Front piece of a car-charging plug; holds seven contacts. Depth from the rim; x right, y up, seen from the front.
- Inlet: its block needs a well 51.8 mm across, flat at y 18.9, 35.5 deep; outer groove 64.5. Its bores take tubes of 13.8 and 9.3 mm, from depth 8.
- Lock bolt, any of four sides: 6.5 x 10 mm from depth 5; pull 750 N.
- Large contacts at 0/0, ±16/0, ±8/-13.9; small at ±8/11.2. Shoulders 10.2 and 6 mm with O-rings on 8.2 and 4.1 mm grooves, 1.5 cord; collars 12 and 8 mm, 2 thick, seated at depth 39. Mouths: centre 13.5, other large 15.5, small 19 left, 14.5 right.
- Retainer: flat on depth 45, with spigots of 12.7 and 8.7 mm that reach 3.7 into the pockets and back the collars; 2.9 mm screws on radius 20.5 at 90°, 210°, 330°.
- Handle halves: front face at 36.5, 72.5 wide, with a seat for the hub 65.3 across, flat at y 27.15; rib at 38.15 to 41.05, inner radius 26.1, on a 49 x 2 O-ring; screw wells 9.5 mm wide at x ±30, depth 47.
- 400 V, warm contacts. 30,000 a year.

One moulding keeps all seven contact places and the mating face in a single tool. Glass-filled nylon suits the warmth and the bolt. With about 5 mm of wall, the land ahead of a window shears on 48 mm² in all: 750 N gives 16 MPa.

The shroud is 63 mm across, which leaves play in the 64.5 mm groove. Each contact has its own tube, with a mouth too narrow for a finger. Its bore is 10.6 or 6.4 mm at the seat, which squeezes the O-rings by a fifth to a quarter and leaves the contacts a little float. A short cone leads each ring in.

The handle's rib sits in a groove 3.2 mm wide. Behind it a collar 3.8 mm thick takes the pull; it is 50 mm wide, to pass between the screw wells. A flat on the hub stops rotation.

Four slides form the windows and the groove together. The back is cored out between the pockets to avoid thick lumps.

The part in build123d (millimetres):

```python
"""Nose."""

import math
from build123d import *

DRAFT = 1
FINE_DRAFT = 0.5
BLEND = 0.6
PLAY = 0.15
WELL_D, WELL_FLAT, WELL_CORNER, WELL_AT = 51.8, 18.9, 3, 35.5
SHROUD_D, SHROUD_FLAT, SHROUD_CORNER, RIM_CHAMFER = 63, 24.5, 9, 1.5
TUBE_AT, LEAD_IN = 8, 0.6
EARTH, CP, PP = (0, 0), (-8, 11.2), (8, 11.2)
POWER = {(16, 0): 60, (8, -13.9): -60, (-8, -13.9): -120, (-16, 0): 120}  # L1, L2, L3, N, and the way their screws look
PILOTS = {CP: 90, PP: 90}
WINDOW_W, WINDOW_L, WINDOW_AT = 6.5, 10, 5  # for the car's locking bolt
WINDOWS = (0, 90, 180, 270)  # it may come from any side
FLANGE_AT, FLANGE_T, FLANGE_STEP, HEAD_AT = 34, 2.1, 1, 36.5
HUB_D, HUB_FLAT = 65, 27  # keys the nose in the shells
NECK_AT = 38
NECK_W = 3.2
NECK_D = 49
COLLAR_W, COLLAR_GAP = 50, 0.4  # the collar fills the shells behind their rib, and bears at its root
SEAT_AT, BACK_AT, RETAINER_T, RETAINER_SCREW_R = 39, 45, 2.5, 20.5
NECK_WALL, POCKET_WALL, CORE_PIN_D, RING_LEAD_ANGLE = 2.2, 1.6, 2.2, 20
SPRUE = (0, -9.3)


class Large:
    """Sockets for the 6 mm pins of IEC 62196-2 and for cores of 2.5 to 6 mm2 in DIN 46228 ferrules, and their rooms.
    The pin lifts each finger by 0.07, against 3 N of its own and 4 N from the spring"""
    pin, tube, room, pocket = 6, 13.8, 10.6, 13
    throat, relief, drill, fingers, finger_l, slit = 5.9, 6.2, 5.5, 7.9, 15.5, 0.8
    land, ring, groove = 10.2, 8, 8.2
    collar, barrel, end_at, sleeve = 12, 10, 61, 14
    wire, wire_l, wire_off = 4.5, 12, 1
    screw, screw_l, screws = 4, 8, (3.5, 9.5)
    tap_drill, drilled, tapped = 3.3, 7, 7


class Small:
    """Sockets for the 3 mm pins of IEC 62196-2 and for cores of 0.5 to 0.75 mm2 in DIN 46228 ferrules, and their rooms.
    The pin lifts each finger by 0.1, against 3 N"""
    pin, tube, room, pocket = 3, 9.3, 6.4, 9
    throat, relief, drill, fingers, finger_l, slit = 2.8, 3.1, 2.75, 4.6, 11.5, 0.5
    land, ring, groove = 6, 4, 4.1
    collar, barrel, end_at, sleeve = 8, 6, 56, 9.5
    wire, wire_l, wire_off = 1.8, 8, 0
    screw, screw_l, screws = 2.5, 5, (4,)
    tap_drill, drilled, tapped = 2.05, 4.1, 3.4


EARTH_AT, PP_AT, POWER_AT, CP_AT = 13.5, 14.5, 15.5, 19  # mouths, in the order in which they make
MOUTH_AT = {EARTH: EARTH_AT, PP: PP_AT, CP: CP_AT, **dict.fromkeys(POWER, POWER_AT)}
MOUTH_GAP = 0.4
EDGE = 0.3
WIDTH = [(HEAD_AT, 72.5), (53, 72.5), (66, 69.5), (78, 57), (90, 45.5), (100, 44), (116, 43), (150, 39), (170, 42), (186, 46), (206, 47)]
BELLY = [(HEAD_AT, 36), (54, 36), (66, 34), (77, 28), (87, 24), (101, 28.5), (114, 33), (132, 36.5), (157, 43), (162, 45.5), (172, 55.5), (184, 61), (206, 70)]
SEAM = [(HEAD_AT, 0), (60, 0), (87, 2.5), (122, 11.5), (160, 25), (188, 38), (206, 48)]
BACK = [(HEAD_AT, -32), (48, -32), (87, -23), (122, -13), (160, -1), (188, 11.5), (206, 20.5)]
BELLY_FULL = [(HEAD_AT, 2), (70, 2), (100, 2.4), (140, 2.5), (165, 3), (206, 3)]  # 2 is an ellipse, more is squarer
BACK_FULL = [(HEAD_AT, 2.4), (100, 2.4), (155, 4), (165, 4), (206, 3)]
UPPER, LOWER = 1, -1
WALL = 3
SEAM_DRAFT = 1.5
SHORT_SCREW_L = 9.5
PILOT_D = 2.4
BOSS_D = 5.8
TIP_ROOM = 0.7


def along(curve, at):
    """The size at a depth, on a smooth curve that never overshoots its points."""
    rates = [(b[1] - a[1]) / (b[0] - a[0]) for a, b in zip(curve, curve[1:])]
    slopes = [rates[0], *(2 * p * q / (p + q) if p * q > 0 else 0 for p, q in zip(rates, rates[1:])), rates[-1]]
    k = sum(point[0] <= at for point in curve[1:-1])
    (start, a), (end, b) = curve[k:k + 2]
    t = (at - start) / (end - start)
    return a + (b - a) * t * t * (3 - 2 * t) + (end - start) * t * (1 - t) * ((1 - t) * slopes[k] - t * slopes[k + 1])


def slope(curve, at):
    return (along(curve, at + 2) - along(curve, at - 2)) / 4


def seam_y(at):
    return -along(SEAM, at)


def half_width(at, inset):
    return along(WIDTH, at) / 2 - inset * math.hypot(1, slope(WIDTH, at) / 2)


def depth(at):
    return Plane.XY.offset(-at)


RETAINER_SCREWS = PolarLocations(RETAINER_SCREW_R, 3, 90, rotate=False).locations
ROOMS = [(Large, [EARTH, *POWER]), (Small, list(PILOTS))]


def arch(at, side, inset=0, past=0):
    """Half the handle's outline at a depth. Its feet stand so far past the seam."""
    crest, full = (BACK, BACK_FULL) if side == UPPER else (BELLY, BELLY_FULL)
    half, foot, power = half_width(at, inset), seam_y(at) - side * past, along(full, at)
    high = -along(crest, at) - side * inset * math.hypot(1, slope(crest, at)) - foot
    lean = math.tan(math.radians(SEAM_DRAFT)) * abs(high)
    points = []
    for k in range(13):
        c, s = math.cos(k * math.pi / 12), abs(math.sin(k * math.pi / 12))
        r = (abs(c) ** power + s ** power) ** (-1 / power)
        points.append(Vector((half - lean * r * s * (1 - r * s)) * r * c, foot + high * r * s, -at))
    ways = [Vector(-lean, way * high).normalized() * (points[1] - points[0]).length for way in (1, -1)]
    return Edge.make_spline(points, ways, parameters=list(range(13)), scale=False)


def flatted(d, flat, corner=SHROUD_CORNER):
    with BuildSketch() as outline:
        Circle(d / 2)
        split(bisect_by=Plane.XZ.offset(-flat))
        fillet(outline.vertices().group_by(Axis.Y)[-1], corner)
    return outline.sketch


def head_outline(inset):
    return Face(Wire([Pos(0, 0, HEAD_AT) * arch(HEAD_AT, side, inset) for side in (UPPER, LOWER)]))


def edges_at(part, at):
    return part.edges().filter_by(Plane.XY).filter_by_position(Axis.Z, -at - 0.01, -at + 0.01)


def drafted(plane, d, length, draft=DRAFT):
    """A round boss or core pin of diameter d on the plane, narrowing along its length."""
    plane = plane if length > 0 else plane.reverse()
    return Solid.make_cone(d / 2, d / 2 - abs(length) * math.tan(math.radians(draft)), abs(length), plane)


def nose_well():
    """The room for the inlet's block; its floor has the standard's size."""
    with BuildPart() as p:
        with BuildSketch(Plane.XY.rotated((0, 180, 0))):
            add(flatted(WELL_D, WELL_FLAT, WELL_CORNER))
            offset(amount=WELL_AT * math.tan(math.radians(FINE_DRAFT)))
        extrude(amount=WELL_AT, taper=FINE_DRAFT)
    return p.part


def nose_coring():
    """What is cored out between the pockets and screw bosses: wide lands with round corners, small ones by a pin."""
    with BuildSketch() as lands:
        Circle(NECK_D / 2 - NECK_WALL)
        for size, places in ROOMS:
            with Locations(*places):
                Circle(size.pocket / 2 + POCKET_WALL, mode=Mode.SUBTRACT)
        with Locations(*RETAINER_SCREWS):
            Circle(BOSS_D / 2, mode=Mode.SUBTRACT)
    with BuildSketch() as coring:
        for land in lands.faces():
            if land.area > (2 * CORE_PIN_D) ** 2:
                add(offset(offset(land, -CORE_PIN_D / 3, mode=Mode.PRIVATE), CORE_PIN_D / 3, mode=Mode.PRIVATE))
            elif land.area > CORE_PIN_D ** 2 and not land.is_inside(SPRUE):
                with Locations(land.center()):
                    Circle(CORE_PIN_D / 2)
    return coring.sketch


with BuildPart() as groove:
    with BuildSketch(Plane.XZ):
        with Locations((0, -NECK_AT - NECK_W / 2)):
            Rectangle(2 * HUB_D, NECK_W)
    extrude(amount=HUB_D, both=True, taper=-FINE_DRAFT)
    Cylinder(NECK_D / 2, 2 * BACK_AT, mode=Mode.SUBTRACT)
with BuildPart() as p:
    # shroud, flange and lock windows
    with BuildSketch(depth(FLANGE_AT)):
        add(flatted(SHROUD_D, SHROUD_FLAT))
    extrude(amount=FLANGE_AT, taper=FINE_DRAFT)
    chamfer(p.edges().group_by(Axis.Z)[-1], RIM_CHAMFER)
    with BuildSketch(depth(FLANGE_AT)):
        add(head_outline(FLANGE_STEP))
    extrude(amount=-FLANGE_T)
    fillet(edges_at(p, FLANGE_AT), BLEND)
    for turn in WINDOWS:
        with BuildSketch(Plane.XZ.rotated((0, 0, turn)).offset(SHROUD_D / 2)):
            with Locations((0, -WINDOW_AT - WINDOW_L / 2)):
                RectangleRounded(WINDOW_W, WINDOW_L, EDGE)
        extrude(amount=WELL_FLAT - SHROUD_D / 2, taper=FINE_DRAFT, mode=Mode.SUBTRACT)
    add(nose_well(), mode=Mode.SUBTRACT)
    chamfer(p.faces().sort_by(Axis.Z)[-1].inner_wires()[0].edges(), LEAD_IN)
    # hub and collar, with the groove for the seal and the shells' rib between them
    with BuildSketch(depth(FLANGE_AT + FLANGE_T)):
        add(flatted(HUB_D, HUB_FLAT))
    extrude(amount=FLANGE_AT + FLANGE_T - NECK_AT - NECK_W / 2)
    for at, ease in ((NECK_AT + NECK_W / 2, 0), (BACK_AT, PLAY)):
        with BuildSketch(depth(at)):
            add(head_outline(WALL + COLLAR_GAP + ease))
            Rectangle(COLLAR_W - 2 * ease, 2 * HUB_D, mode=Mode.INTERSECT)
    loft()
    add(groove.part, mode=Mode.SUBTRACT)
    with BuildSketch(depth(BACK_AT)):
        add(nose_coring())
    extrude(amount=BACK_AT - NECK_AT, taper=DRAFT, mode=Mode.SUBTRACT)
    # tubes, with a room for each socket, a lead-in for its O-ring and a pocket for its collar
    for size, places in ROOMS:
        with BuildPart(mode=Mode.PRIVATE) as tube:
            add(drafted(depth(WELL_AT), size.tube, WELL_AT - TUBE_AT, FINE_DRAFT))
            add(drafted(depth(TUBE_AT), size.pin + LEAD_IN, TUBE_AT - CP_AT, FINE_DRAFT), mode=Mode.SUBTRACT)
            chamfer(tube.edges().group_by(Axis.Z)[-1], LEAD_IN)
        for at in places:
            with Locations(at):
                add(tube.part)
                add(drafted(depth(SEAT_AT), size.room, SEAT_AT - MOUTH_AT[at] + MOUTH_GAP, FINE_DRAFT), mode=Mode.SUBTRACT)
                add(drafted(depth(SEAT_AT), size.room + LEAD_IN, 2 * LEAD_IN, RING_LEAD_ANGLE), mode=Mode.SUBTRACT)
                add(drafted(depth(BACK_AT), size.pocket, BACK_AT - SEAT_AT), mode=Mode.SUBTRACT)
    fillet(edges_at(p, WELL_AT), BLEND)
    with Locations(*RETAINER_SCREWS):
        add(drafted(depth(BACK_AT), PILOT_D, SHORT_SCREW_L - RETAINER_T + TIP_ROOM), mode=Mode.SUBTRACT)

result = p.part
```
